The wire feeder on our welding robot is live at welding voltage, about 100 V, and its steel support is earthed. Your part keeps them apart and carries the feeder.

Positions are x forward, y left, from the elbow's axis. The support is a flat plate that covers y −41 to 30 and runs from x −212 to 24, well past the front of the feeder's foot. The feeder's metal foot spans x −206 to −100 and y −39 to 24. Its four M6 screws come from below at x −196 and −150, y −31 and 3. Each runs in an insulating bush 10 mm in diameter that stands 5 mm above the support.

The feeder weighs 5 kg and shakes with the arm. Spatter and metal dust settle everywhere, and the screws must stay tight. 200 a year.

It must insulate, stay stiff under clamped screws and stand hot spatter. Phenolic laminate does all three; a soft plastic would creep and let the screws go slack. It is drilled and routed from 6 mm sheet.

The bushes settle the thickness. They stand 5 mm above the support, so 6 mm leaves 1 mm before they would touch the foot, and the screws clamp the sheet and only the collars of the bushes. Four 10.5 mm holes take them.

The sheet is 118 × 71 mm and reaches past the foot on every side: 6 mm at the front, rear and left, and 2 mm on the right, where the support ends as well. Dust there has to bridge 2 + 6 = 8 mm from live foot to earthed plate. That is the shortest path round the outside of the sheet, and the edge to keep clean. Under the support the path is shorter still: from a screw's live washer, 12 mm wide, over the bush's collar, 18 mm wide and 3 mm thick, it is 3 + 3 = 6 mm. Keep the collars clean too. The corners are rounded to 8 mm.

The model, in OpenSCAD:

```openscad
// Feeder insulator.

$fn = 96;

FEEDER_SIDES = [-41, 30];  // the support's right and left sides
FEEDER_SCREWS = grid_of(46, 34, [-173, -14]);
INSULATOR_ENDS = [-212, -94];
INSULATOR_R = 8;
INSULATOR_T = 6;
INSULATING_BUSH_D = 10;

function grid_of(across, along, at = [0, 0]) =
    [for (p = [[-1, -1], [1, -1], [1, 1], [-1, 1]]) at + [p.x * across / 2, p.y * along / 2]];

module oblong(u0, u1, v0, v1, r) {
    translate([u0 + r, v0 + r])
        offset(r = r)
            square([u1 - u0 - 2 * r, v1 - v0 - 2 * r]);
}

module plate() {
    linear_extrude(INSULATOR_T)
        difference() {
            oblong(INSULATOR_ENDS[0], INSULATOR_ENDS[1], FEEDER_SIDES[0], FEEDER_SIDES[1], INSULATOR_R);
            // bushes
            for (at = FEEDER_SCREWS)
                translate(at)
                    circle(d = INSULATING_BUSH_D + 0.5);
        }
}

plate();
```
